Upright walls are located on a machine's base plate by two dowels each. One is a plain round dowel. Design the second, which must fix the wall's angle without fighting the tolerance on the distance between the holes.

- Base plate: 8 mm thick, with a reamed through hole of 5.98 mm. The dowel stays in it for good and may not stand out below.
- Wall: blind hole of 6.02 mm, reamed 10 mm deep from the plate's top face. The wall must lift off and return to the same place.
- The round dowel is 200 mm away on two of the walls and 24 mm away on a smaller plate.
- Screws clamp the wall. If they slip, up to 1080 N of drive thrust acts along the plate, square to the line between the dowels.
- Dry, indoors.
- 180 a year.

Two round pins, ground to m6, in 6.02 mm holes would allow only 0.008 to 0.016 mm of error either way in their spacing. This pin therefore touches the wall only where it stops rotation, square to the line between the dowels.

It is a hardened steel pin, turned and ground to 6 mm m6 (6.004 to 6.012 mm), 16 mm long; at 180 a year a catalogue pin serves. The lower 8 mm stay fully round and are pressed into the plate, flush with its underside. The upper 8 mm are cut to a diamond, 4.5 mm across along the dowel line, with two cylindrical lands about 1.6 mm wide. Together with the play of a round dowel of the same fit, these let the spacing be out by 0.019 to 0.037 mm either way, depending on where the pins lie in their tolerance.

The diamond section is about 17.9 mm². If it took the whole 1080 N alone, the mean shear would be 60 MPa, which is low for hardened steel.

Each end has a chamfer of 0.5 mm. With square ends the pin would shave the plate's hole, which is 0.024 to 0.032 mm smaller than the pin, and the wall, which has only 0.008 to 0.016 mm of play on it, would catch on its rim. The chamfers leave 7.5 mm of full diameter in the plate, and lands as long in the wall.

The part in CadQuery (millimetres):

```python
"""Diamond dowel. Z runs up from the base plate's underside, so the plate's top face is at 8; the round dowel lies along Y."""

import cadquery as cq

SIDES = (-1, 1)
CHASSIS_T = 8
DOWEL_D, DOWEL_L, DIAMOND_LAND = 6, 16, 1.5
END_CHAMFER = 0.5  # starts the pin in the plate's tighter hole, and leads the wall back over it


def diamond(pin, start, end):
    """Relieves a pin toward its mate, so that it bears only across their line."""
    half = DOWEL_D / 2
    for side in SIDES:
        corners = [(x, side * y) for x, y in ((-half, DIAMOND_LAND / 2), (0, 0.75 * half), (half, DIAMOND_LAND / 2), (half, DOWEL_D), (-half, DOWEL_D))]
        relief = cq.Workplane("XY").workplane(offset=start).polyline(corners).close().extrude(end - start)
        pin = pin.cut(relief)
    return pin


dowel = cq.Workplane("XY").circle(DOWEL_D / 2).extrude(DOWEL_L)
dowel = dowel.faces("|Z").edges().chamfer(END_CHAMFER)
dowel = diamond(dowel, CHASSIS_T, DOWEL_L)

result = dowel
```
